- Clamps the edge of a roof sheet onto the left edge beam and closes that beam's outer side. Datum: the beam's upper end, underside and centreline. All in mm.
- Channel in the beam: floor at 99, 12.2 wide inside. Lips 10.2 apart, undersides at 102, sloping down 35 degrees to the walls.
- Left side: a shoulder at 71, from 28.2 to 30 across; the beam's wall is set in to 28.2 above it.
- Flanges that pass under the cover's left edge reach 85.5 up, as far as 32 along and from 2,958 on.
- Right side: sheet top at 112. Its gasket's foot (neck 5, barb 6.6 wide, 4.5 deep) enters upward at 24 across, 116.5 up.
- Top face at 123, lower end at 3,004, for a seal and a stop.
- 4.2 mm screws: centreline at 90, 1,495, 2,900 and 2,983; one into the left face at 11 along, 96 up.
- Wind lift 0.25 N/mm. Removable from the lower end.
- Outdoors. 2,000 a year.

With a gasket on one side only, a plain strip would roll when it is pressed down. I give the cover a skirt on the left that stands on the beam's shoulder, and two legs that stand on the channel's floor. The height, and so the squeeze on the gasket, is then fixed.

It is a 6063-T6 extrusion, 3,000 mm long, 1.5 mm thick and powder coated. The legs are 1.1 mm thick and catch 0.6 mm under each lip. They bend over 20 mm, so the strain is 1.5 x 1.1 x 0.6 / 20² = 0.25%, still elastic. The barbs slope like the lips: with the screws out, the cover peels off from its lower end.

The skirt is notched up to 86.5 mm at both ends to pass the flanges. Where the side screw enters, the skirt is thickened to 4.2 mm, one screw diameter. A shallow groove along the top guides the drill.

CAD program (FreeCAD, mm):

```python
"""Left cover."""

from math import radians, tan

import FreeCAD as App
import Part
from FreeCAD import Vector

RAFTER_W, RAFTER_L = 60, 2990
SEAT = 85.5
COVER_TOP, COVER_T, SKIRT = 123, 1.5, 52
SLOT_L = 36
CHANNEL_FLOOR = 99
CHANNEL_LIP = 102
LEG_OUT, LEG_T, LEG_PLAY, BARB = 4.9, 1.1, 0.2, 0.6  # the snap: the cover's legs and their barbs
LATCH_PLAY = 0.3  # a barb goes so far past its catch, for coat and tolerance
RELEASE = tan(radians(35))  # slope of the covers' catches: with its screws out, a cover peels off from its lower end
SKIRT_R = 4
COVER_L, OVERHANG = 3000, 14  # the covers end so much further downhill than the rafters
COVER_END = RAFTER_L + OVERHANG
COVER_FROM = COVER_END - COVER_L
STOPPER_T = 3
GROWTH = 4  # room between a sheet and its stoppers, for summer heat
STOPPER_FACE = GROWTH + STOPPER_T
GROOVE_W, GROOVE_H, GROOVE_T, NECK = 12, 5, 1.5, 5
GROOVE_X = (RAFTER_W - GROOVE_W) / 2
PILOT = 3.5  # DIN 7975 core hole for ST4.2 in aluminium over 3.5 mm thick
CLEAR = 5
LAND = 4.2  # where a screw cuts its thread, a wall is one diameter thick
COVER_SCREW_IN = 90
COVER_SCREWS = (COVER_SCREW_IN, RAFTER_L / 2, RAFTER_L - COVER_SCREW_IN)
STOPPER_SCREW = 28  # from the stopper's front
SKIRT_SCREW = (11, 96)

STOPPER_SCREW_AT = COVER_END + STOPPER_FACE - STOPPER_SCREW

half, under = RAFTER_W / 2, COVER_TOP - COVER_T


def line(points):
    return Part.makePolygon([Vector(x, y, COVER_FROM) for x, y in points])


def extrude(wire):
    return Part.Face(wire).extrude(Vector(0, 0, COVER_L))


# top and skirt
skirt = line([
    (COVER_T - half, COVER_TOP - SKIRT_R),
    (COVER_T - half, COVER_TOP - SKIRT),
    (-half, COVER_TOP - SKIRT),
    (-half, COVER_TOP - SKIRT_R),
])
top = line([
    (SKIRT_R - half, COVER_TOP),
    (-0.6, COVER_TOP),
    (0, COVER_TOP - 0.4),  # drill line
    (0.6, COVER_TOP),
    (half, COVER_TOP),
    (half, under),
    (SKIRT_R - half, under),
])
bend = Vector(SKIRT_R - half, COVER_TOP - SKIRT_R, COVER_FROM)
outer = Part.makeCircle(SKIRT_R, bend, Vector(0, 0, 1), 90, 180)
inner = Part.makeCircle(SKIRT_R - COVER_T, bend, Vector(0, 0, 1), 90, 180)
cover = extrude(Part.Wire(skirt.Edges + [outer] + top.Edges + [inner]))

# thickens the skirt for its screw
land = [(0, -8), (1, -8), (LAND, -4), (LAND, 4), (1, 8), (0, 8), (0, -8)]
ribs = [extrude(line([(x - half, y + SKIRT_SCREW[1]) for x, y in land]))]

catch = CHANNEL_LIP - LATCH_PLAY
for way in (-1, 1):
    leg = way * LEG_OUT
    ribs.append(extrude(line([
        (leg - way * LEG_T, under),
        (leg - way * LEG_T, CHANNEL_FLOOR),
        (leg, CHANNEL_FLOOR),
        (leg + way * (LEG_PLAY + BARB), catch - BARB * RELEASE),
        (leg, catch + LEG_PLAY * RELEASE),
        (leg, under),
        (leg - way * LEG_T, under),
    ])))

    # one lip of the gasket groove, which opens downwards
    lip = [
        (GROOVE_W / 2, 0),
        (GROOVE_W / 2, GROOVE_H),
        (NECK / 2, GROOVE_H),
        (NECK / 2, GROOVE_H - GROOVE_T),
        (GROOVE_W / 2 - GROOVE_T, GROOVE_H - GROOVE_T),
        (GROOVE_W / 2 - GROOVE_T, 0),
        (GROOVE_W / 2, 0),
    ]
    ribs.append(extrude(line([(GROOVE_X + way * x, under - y) for x, y in lip])))

cover = cover.multiFuse(ribs).removeSplitter()

# the skirt is notched for the flanges
for start, end in ((0, SLOT_L), (RAFTER_L - SLOT_L, COVER_END)):
    cover = cover.cut(Part.makeBox(RAFTER_W, SEAT + 1, end - start, Vector(-half, 0, start)))

for z in (*COVER_SCREWS, STOPPER_SCREW_AT):
    cover = cover.cut(
        Part.makeCylinder(CLEAR / 2, COVER_T + 2, Vector(0, COVER_TOP, z), Vector(0, -1, 0))
    )
cover = cover.cut(
    Part.makeCylinder(
        PILOT / 2, LAND + 2, Vector(-half, SKIRT_SCREW[1], SKIRT_SCREW[0]), Vector(1, 0, 0)
    )
)

result = cover.removeSplitter()
Part.show(result)
```
